In a pump cassette, stretched silicone tubes pull on their moulded collars. Each collar needs a small block to bear on, one at either end of eight tubes: 16,000 blocks a year.

Datum: the tube's axis. The tube is 2.5 across and its collar 4.2. The block goes on sideways, since the tube already has its collars. Tubes lie side by side at 6 pitch. The tray's floor is 2.9 below the axis at both ends; its lid is 6.7 above at the end with the trimming screws and 10 above at the other. Between the tray's wall and the collar the block takes up 6 along the tube.

At one end of each tube an M3 screw, parallel to the tube and 3.7 above it, must draw the block along the tray to trim the tension; the floor and the neighbouring blocks keep it from turning. One kind of block should serve both ends. The pull is 2.4 N, held for weeks, with autoclaving at 121 °C in between.

A steady load and repeated steam call for a plastic that hardly creeps or softens: PPSU. At this number the blocks are injection moulded, and the M3 thread is tapped afterwards right through, which avoids an unscrewing core.

The block is 5.6 mm wide, so neighbours at 6 mm pitch slide past each other with 0.4 mm between them. It is 9.4 mm high and stands on the floor with 0.2 mm left under the lid at the screw's end, so the screw can't twist it.

The tube lies in a 2.6 mm bore. Below it a slot narrows to 1.9 mm; the soft tube squeezes through and is then held. The slot flares to 2.7 mm at the bottom to lead it in. The 4.2 mm collar can't follow and bears on the end face round the bore.

Between bore and thread 0.9 mm of plastic remains, and 1.3 mm beside the thread. A draft of 0.6° lets the block leave the mould along the tube's direction.

CAD program (CadQuery, mm):

```python
"""Tube fastener. Its origin is on the tube, which runs along z."""

import cadquery as cq

CASE_WALL = 1.6
TUBE_D = 2.5
TUBE_Z = 4.5
TRIM_Z = 8.2
FASTENER = (5.6, 6, 9.4)

w, l, h = FASTENER
profile = (
    cq.Sketch()
    .push([(0, CASE_WALL - TUBE_Z + h / 2)])
    .rect(w, h)
    .reset()
    .vertices()
    .fillet(0.6)
    .reset()
    .circle(TUBE_D / 2 + 0.05, mode="s")
    .polygon(
        [(-0.95, 0), (0.95, 0), (0.95, -1.6), (1.4, -3), (-1.4, -3), (-0.95, -1.6), (-0.95, 0)],
        mode="s",
    )  # it snaps over the tube
    .clean()
)

cube = (
    cq.Workplane("XY")
    .placeSketch(profile)
    .extrude(l, taper=0.6)
    .moveTo(0, TRIM_Z - TUBE_Z)
    .circle(3 / 2)
    .cutThruAll()
)

result = cube
```
